- Carries the two rear belt idlers of a tracked robot, one each side, on a common line, and ties the hull's side plates together.
- The side plates are stainless, 1.9 mm thick, with inner faces 78.2 mm apart. They are joined to this part for good, from outside.
- Each idler's mount is clamped against the hull by an M3 screw on the axis, which reaches 5 mm inward from the plate's outer face.
- Belt load: up to 130 N on each idler with the drive stalled, 10 mm outside the plate, so 1.3 N·m.
- Nearest obstacle: the sloping tail sheet, 13.7 mm from the axis.
- The robot carries its load at the front, so at least 0.3 kg is wanted here as a counterweight.
- No water may enter the hull through the screw holes.
- Yearly need: 5.

Strength asks little here: 1.3 N·m would let me weld a small boss into each plate. The counterweight decides it. One solid bar of 304 right across does three jobs, since it also spaces the plates and keeps both idlers in line.

The tail sheet allows a radius of 13.7 mm. A 26 mm bright bar leaves 0.7 mm and weighs 0.33 kg over the 78.2 mm between its shoulders.

Each end is turned down to a 7.3 mm spigot, 1.9 mm long, that fills the hole in the side plate and is welded flush from outside. The shoulders hold the plates square and at their distance while this is done.

The M3 holes are blind, with 8 mm of thread in a 9.4 mm core hole, so they take the 5 mm of screw and open no path into the hull. They are tapped after welding, so that heat cannot spoil the thread.

CAD program (CadQuery, mm):

```python
"""Idler boss. Its shoulders space the side plates, and its spigots are fused from outside."""

from math import radians, tan
import cadquery as cq

PITCH = {2: 0.4, 2.5: 0.45, 3: 0.5, 4: 0.7, 5: 0.8, 6: 1.0}  # ISO metric coarse
EDGE, LEAD_IN = 0.3, 0.5
SIDE_T = 1.9
HULL_W = 82
WALL_Y = HULL_W / 2
INNER_Y = WALL_Y - SIDE_T
BOSS_SPIGOT = 7.3
BOSS_THREAD = 8
BOSS_DRILL = 9.4
IDLER_BOSS_D = 26


def drill_point(d):
    return d / 2 / tan(radians(59))


def blind_thread(d, thread, drill):
    """The room of a blind tapped hole, from z = 0 down."""
    core = d - PITCH[d]
    return (
        cq.Workplane("XZ")
        .polyline([
            (0, 0),
            (d / 2, 0),
            (d / 2, -thread),
            (core / 2, -thread),
            (core / 2, -drill),
            (0, -drill - drill_point(core)),
        ])
        .close()
        .revolve(360, (0, 0, 0), (0, 1, 0))
    )


spigots = cq.Workplane("XY").cylinder(HULL_W, BOSS_SPIGOT / 2).edges("%CIRCLE").chamfer(EDGE)
hole = blind_thread(3, BOSS_THREAD, BOSS_DRILL).translate((0, 0, WALL_Y))

boss = (
    cq.Workplane("XY")
    .cylinder(2 * INNER_Y, IDLER_BOSS_D / 2)
    .edges("%CIRCLE")
    .chamfer(LEAD_IN)
    .union(spigots)
    .cut(hole)
    .cut(hole.mirror("XY"))
)

result = boss
```
